The robot's arms swing as it walks, for show only: the hand carries nothing. Each arm turns on a fixed 2 mm shoulder rod, the datum, and is driven through a 2 mm pin 48 mm behind it. A link moves this pin from 26° below level to 8° above, once for each turn of the crank, and pushes it with about 6 N if a child holds the hand. The arm should hang from the shoulder and point a forearm with a claw forward. A crank pin with a 5 mm collar crosses the arm's plane below the shoulder, and the collar comes up to 65.5 mm beneath it, so the arm must stay above that throughout its swing. It is a wooden school kit at a low price, and 6,000 arms are needed a year.

Lever, upper arm, forearm and claw all lie in one plane, so they can be one piece of 2.5 mm MDF, cut by laser, with no joint at the elbow.

The lever runs 48 mm back from the shoulder. The upper arm drops 36.5 mm to the forearm, which reaches 66 mm forward and ends in a 15 mm claw. At the lowest point of the swing, 8° down at the front, the claw's lower tip is 44 cos 8° + 66 sin 8° = 53 mm below the shoulder. That leaves about 12 mm to the crank pin's collar.

All limbs are 8.5 mm wide. The two 2.3 mm holes run directly on the 2 mm rod and pin, with 3.1 mm of board on each side. A held hand bends the lever with 6 x 48 / (2.5 x 8.5²/6) = 10 MPa. The inner corners at shoulder and elbow are rounded to 2.5 mm.

The part in OpenSCAD (millimetres):

```openscad
// Arm. The lever points along +x, the forearm along -x.

$fn = 96;

T = 2.5;
PIVOT_D = 2.3;
ARM_W = 8.5;
LEVER = 48;
ELBOW = 36.5;
UPPER_ARM_Y = -1;
WRIST = 55;
PALM = 58.5;
CLAW = 66;
CLAW_W = 15;
CLAW_GAP = 57;
eps = 0.01;

half = ARM_W / 2;
front = UPPER_ARM_Y - half;
rear = UPPER_ARM_Y + half;

// Outline corners are [x, y, fillet radius].
finger = [
    [-WRIST, half, 0],
    [-PALM, CLAW_W / 2, 0],
    [-CLAW, CLAW_W / 2, 0],
    [-CLAW, CLAW_W / 2 - 1.2, 0]
];
other_finger = [for (i = [len(finger) - 1 : -1 : 0]) [finger[i].x, -finger[i].y, 0]];
claw = [for (p = concat(finger, [[-CLAW_GAP, 0, 1.5]], other_finger)) [p.x, p.y - ELBOW, p.z]];
outline = concat(
    [
        [LEVER + half, -half, 2.5],
        [LEVER + half, half, 2.5],
        [front, half, 1.5],
        [front, half - ELBOW, 2.5]
    ],
    claw,
    [
        [rear, -half - ELBOW, 1.5],
        [rear, -half, 2.5]
    ]
);

function xy(p) = [p.x, p.y];
function unit(v) = v / norm(v);

// Points of the arc of radius r that rounds corner p between its neighbours a and b.
function fillet(a, p, b, r) =
    let (
        u = unit(a - p),
        v = unit(b - p),
        h = acos(u * v) / 2,
        c = p + unit(u + v) * r / sin(h),
        start = p + u * r / tan(h) - c,
        a0 = atan2(start.y, start.x),
        sweep = sign(cross(v, u)) * (180 - 2 * h),
        n = ceil($fn * abs(sweep) / 360)
    )
    [for (i = [0 : n]) c + r * [cos(a0 + sweep * i / n), sin(a0 + sweep * i / n)]];

module rounded_polygon(points) {
    n = len(points);
    polygon([
        for (i = [0 : n - 1])
            let (p = points[i])
            each p.z == 0
                ? [xy(p)]
                : fillet(xy(points[(i + n - 1) % n]), xy(p), xy(points[(i + 1) % n]), p.z)
    ]);
}

module arm() {
    difference() {
        linear_extrude(T)
            rounded_polygon(outline);
        for (x = [0, LEVER])
            translate([x, 0, -eps])
                cylinder(d = PIVOT_D, h = T + 2 * eps);
    }
}

arm();
```
